- Holds a junction box behind the frame of a robot-carried tool.
- Datum: the frame's lower rear corner and its side face.
- Frame: M8 threads 17 ahead, at heights 196, 267 and 338.
- Box: 100 × 160, 1.5 kg with its plugs; middle 143 behind, at height 272; M4 screws at ±26 × ±68 through its floor.
- A motor's underside is at height 356.6. Two plugs, at least 23 across, hang from it to below 342, about 133 behind; the nearer one's axis lies 10 inside the plane of the side face.
- The robot shakes it in all directions.
- The box's cable is tied to the sheet below the box.
- 100 a year.

A flat sheet on the frame's side face would run into the hanging plug, which reaches 1.5 mm past that plane (11.5 − 10). So the sheet steps outward by 30 mm behind the frame, with two square bends, and leaves 28.5 mm beside the plug for its coupling.

I laser-cut it from 5052, which bends well for an aluminium; the inside radius is 6 mm, and the first bends must be checked for cracks. At 4.76 mm it is thick enough to be tapped M4, so the box needs no nuts behind. The box sits 160 mm behind the frame screws, so separate ribs are welded into the step against the robot's shaking.

The top edge is at 354, 2.6 below the motor. The rear edge ends 189 behind the frame, just inside the box's outline. The lower edge slopes up toward the frame, where the lowest screw is at 196. Three 9 mm holes take the M8 screws, and four 5 mm holes below the box take cable ties. Corners are rounded to 4 and the edges deburred.

CAD program (CadQuery, mm):

```python
"""Box bracket."""

import cadquery as cq

CLEAR = {3: 3.4, 4: 4.5, 5: 5.5, 6: 6.6, 8: 9, 10: 11, 12: 13.5, 14: 15.5}  # ISO 273 medium

BRACKET_SCREWS = [(17, z) for z in (196, 267, 338)]
BRACKET_T, BRACKET_R, BRACKET_FRONT, BRACKET_CORNER = 4.76, 6, 33, 4

WEB_X, STEP, REAR = -76, 30, -189
TOP, BOTTOM_FRONT, BOTTOM = 354, 164, 129
FACE = -(STEP + BRACKET_T)
BOX_AT = (-143, 272)


def stepped_sheet():
    """A sheet with two square bends that steps away from the frame."""
    t, r = BRACKET_T, BRACKET_R
    section = (
        cq.Workplane("XY", origin=(0, 0, BOTTOM))
        .moveTo(BRACKET_FRONT, 0)
        .lineTo(BRACKET_FRONT, -t)
        .lineTo(WEB_X + r, -t)
        .tangentArcPoint((-r, -r))
        .lineTo(WEB_X, r - STEP)
        .tangentArcPoint((-r - t, -r - t))
        .lineTo(REAR, FACE)
        .lineTo(REAR, -STEP)
        .lineTo(WEB_X - t - r, -STEP)
        .tangentArcPoint((r, r))
        .lineTo(WEB_X - t, -r - t)
        .tangentArcPoint((r + t, r + t))
        .close()
        .extrude(TOP - BOTTOM)
    )
    outline = (
        cq.Workplane("XZ")
        .polyline([
            (BRACKET_FRONT, TOP),
            (REAR, TOP),
            (REAR, BOTTOM),
            (WEB_X + r, BOTTOM),
            (BRACKET_FRONT, BOTTOM_FRONT),
        ])
        .close()
        .extrude(-FACE)
        .edges("|Y and (<X or >X)")
        .fillet(BRACKET_CORNER)
    )
    return section.intersect(outline)


result = (
    stepped_sheet()
    # M8 clearance holes
    .copyWorkplane(cq.Workplane("XZ", origin=(0, FACE, 0)))
    .pushPoints(BRACKET_SCREWS)
    .hole(CLEAR[8])
    # M4 tapped holes for the box
    .copyWorkplane(cq.Workplane("XZ", origin=(BOX_AT[0], FACE, BOX_AT[1])))
    .rarray(2 * 26, 2 * 68, 2, 2)
    .hole(4)
    .copyWorkplane(cq.Workplane("XZ", origin=(-162, FACE, 149)))
    .rarray(2 * 12.5, 2 * 11, 2, 2)
    .hole(5)
)
```
